Room air enters a benchtop chiller through this panel, then passes a mesh filter and the condenser. Dimensions are in mm: x back from the panel's front face, y from the centreline, z up from the bench.

- It mounts on a bulkhead with its front face at x 44.6. M4 screws come from behind at y ±168, z 100, 300 and 490.
- The filter is 316 wide, 326 high and 15 thick. It stands at x 13 to 28, z 39 to 365, and must slide out by hand to either side.
- A separate console closes the front from z 387.5 to 514. The electrics behind it need venting near the top.
- The base's deck lies at z 20, from x 9 backwards, out to y ±182.4. Air openings must not reach it.
- Give at least 0.045 m² of air opening that no 12 mm finger can pass. Splashes should run back out.
- Yearly need: 3,000.

Air has to come in while fingers and splashes stay out, so the face carries 135 louvres in five columns. Each is 64 × 10 mm and leans inward at 40° from its lower edge, so water on it runs back out. The clear gap is about 5.4 mm, which gives 135 × 64 × 5.4 = 0.047 m². The tips end 7.5 mm behind the face, 5.5 mm short of the filter.

The 27 rows span z 21.8 to 362, so the lowest opens 1.8 mm above the top of the deck. With the rows 10 mm lower, it would open from z 11.8 to 21.8, which is 8.2 mm down past the top of the deck.

The panel is 1.2 mm DC01 steel, punched, bent and powder-coated. At 3,000 a year, one louvre tool on the turret costs less than a mould for a whole front.

The cheeks run back to the bulkhead and end in 23 mm ears. Six M4 clinch nuts in the ears take the screws from behind, so none shows at the front. The ears stop at z 21 to clear the deck.

A slot of 18 × 329 mm in each cheek gives the filter 3 mm of play both ways. Two 4.8 mm vents near the top of each cheek serve the electrics.

CAD program (CadQuery, mm):

```python
"""Front panel."""

import cadquery as cq

SIDES = (-1, 1)
HW = 184
H = 514
SKIRT = 1
T, R = 1.2, 2  # panel sheet, inside bend radius
BEND = R + T
CLINCH = {4: (5.4, 7.9, 2), 6: (8.7, 11, 4)}  # self-clinching nuts: hole, body, height
DECK = 20
BULK = 44.6  # front face of the bulkhead
EAR = 23
EAR_Y = 168
EAR_Z = 490
FRONT_SCREW_Z = (100, 300)
VENT_W = 4.8
LOUVRE_Z, LOUVRE_W, LOUVRE_L, LOUVRE_RISE, LOUVRE_PITCH, LOUVRE_COLUMN, LOUVRE_ROWS = 362, 64, 10, 40, 12.7, 69.5, 27  # the lowest row opens 1.8 above the deck
SLOT_X, SLOT_Z = (12, 30), (38, 367)
CHIN_Z = 387.5


def block(x, y, z):
    return cq.Workplane(origin=(x[0], y[0], z[0])).box(x[1] - x[0], y[1] - y[0], z[1] - z[0], centered=False)


# A bent strip: front, two flanks and two ears
p = block((0, BULK), (-HW, HW), (SKIRT, H)).edges("|Z").fillet(BEND)
p = p.cut(block((T, BULK - T), (T - HW, HW - T), (SKIRT, H)).edges("|Z").fillet(R))
p = p.cut(block((BULK - BEND, BULK + 1), (EAR - HW, HW - EAR), (SKIRT, H)))

p = p.cut(block((0, BEND), (-HW, HW), (CHIN_Z, H)))
p = p.cut(block((BULK - BEND - 1, BULK), (-HW, HW), (0, DECK + 1)))
for y in ((-HW, T - HW), (HW - T, HW)):
    p = p.union(block((BEND, BULK), y, (SKIRT, DECK - 1)))

# Slots and vents through both flanks
flank = cq.Workplane("XZ")
p = p.cut(
    flank.center(sum(SLOT_X) / 2, sum(SLOT_Z) / 2)
    .rect(SLOT_X[1] - SLOT_X[0], SLOT_Z[1] - SLOT_Z[0])
    .extrude(HW, both=True)
)
p = p.cut(flank.pushPoints([(23, 501), (23, 492.5)]).slot2D(28, VENT_W).extrude(HW, both=True))

# The holes for the panel's clinch nuts
p = p.cut(
    cq.Workplane("YZ", origin=(BULK, 0, 0))
    .pushPoints([(s * EAR_Y, z) for s in SIDES for z in (*FRONT_SCREW_Z, EAR_Z)])
    .circle(CLINCH[4][0] / 2)
    .extrude(-T)
)

# Louvres: tabs cut on three sides and turned inward
roots = [(c * LOUVRE_COLUMN, LOUVRE_Z - LOUVRE_L - k * LOUVRE_PITCH) for c in range(-2, 3) for k in range(LOUVRE_ROWS)]
p = p.cut(
    cq.Workplane("YZ", origin=(0, 0, LOUVRE_L / 2))
    .pushPoints(roots)
    .rect(LOUVRE_W, LOUVRE_L)
    .extrude(T)
)
tab = (
    cq.Workplane()
    .box(T, LOUVRE_W, LOUVRE_L, centered=(True, True, False))
    .rotate((0, 0, 0), (0, 1, 0), LOUVRE_RISE)
)
tabs = cq.Workplane()
for y, z in roots:
    tabs.add(tab.translate((T / 2, y, z)))

result = p.union(tabs)
```
